Outside the tube of a magnetic rodless cylinder runs a slider, and this is its housing: it holds the magnets and carries the customer's load plate on four M6 screws, 50 mm apart along the travel and 40 mm across. Measured each way from its middle, it takes a stack of 46.8 mm rings to 19.1 mm, a bearing holder of 46.95 mm diameter from 19.25 to 33.25 mm, a 1 mm washer and a 47 x 1.75 DIN 472 circlip from 34.25 to 36 mm. It may fill 70 x 70 mm across, bears 98 N of load and up to 715 N along the travel, must not draw flux from the magnets, and is needed 3,000 times a year.

The same hollow section runs from end to end, so an extrusion leaves only boring, grooving, tapping and chamfering. Aluminium is non-magnetic and leaves the flux to the rings.

The section is 60 mm square round a 47 mm bore. At mid-face the wall is only 6.5 mm, too thin for a useful M6 thread. With the screws 40 mm apart they fall near the corners, where 8 mm of thread in a 10 mm hole still leaves 3.1 mm to the bore.

The circlip grooves are 49.5 x 1.85 mm and end 36 mm from the middle. The body is 80 mm long, which leaves 4 mm of metal outside each groove to carry the thrust. Long edges have a 3 mm radius, the ends a 0.5 mm chamfer, and the whole is anodised.

The model, in FreeCAD:

```python
"""Slider body. The bore runs along z, the load face looks toward +x."""

import FreeCAD as App
import Part
from FreeCAD import Vector

EDGE = 0.5  # chamfer on outer edges and lead-ins
SLIDER_W, SLIDER_L, SLIDER_R, SLIDER_BORE = 60, 80, 3, 47
LOAD_HOLES = (50, 40)  # along and across
LOAD_D, LOAD_PITCH, LOAD_THREAD_DEPTH, LOAD_HOLE_DEPTH, LOAD_SINK_D = 6, 1, 8, 10, 7  # M6
CIRCLIP_EDGE = 4
SLIDER_CLIP = dict(groove=49.5, slot=1.85)

groove_z = SLIDER_L / 2 - CIRCLIP_EDGE

body = Part.makeBox(SLIDER_W, SLIDER_W, SLIDER_L, Vector(-SLIDER_W / 2, -SLIDER_W / 2, -SLIDER_L / 2))
body = body.makeFillet(SLIDER_R, [e for e in body.Edges if abs(e.BoundBox.ZLength - SLIDER_L) < 1e-3])
body = body.cut(Part.makeCylinder(SLIDER_BORE / 2, SLIDER_L, Vector(0, 0, -SLIDER_L / 2)))
end_edges = [e for e in body.Edges if abs(abs(e.CenterOfMass.z) - SLIDER_L / 2) < 1e-3]
body = body.makeChamfer(EDGE, end_edges)

for z in (-groove_z, groove_z - SLIDER_CLIP["slot"]):
    body = body.cut(Part.makeCylinder(SLIDER_CLIP["groove"] / 2, SLIDER_CLIP["slot"], Vector(0, 0, z)))

inward = Vector(-1, 0, 0)
sink_depth = (LOAD_SINK_D - LOAD_D) / 2  # 90 degree countersink
for z in (-LOAD_HOLES[0] / 2, LOAD_HOLES[0] / 2):
    for y in (-LOAD_HOLES[1] / 2, LOAD_HOLES[1] / 2):
        p = Vector(SLIDER_W / 2, y, z)
        body = body.cut(Part.makeCylinder(LOAD_D / 2, LOAD_THREAD_DEPTH, p, inward))
        body = body.cut(Part.makeCone(LOAD_SINK_D / 2, LOAD_D / 2, sink_depth, p, inward))
        body = body.cut(Part.makeCylinder((LOAD_D - LOAD_PITCH) / 2, LOAD_HOLE_DEPTH, p, inward))

result = body
Part.show(result)
```
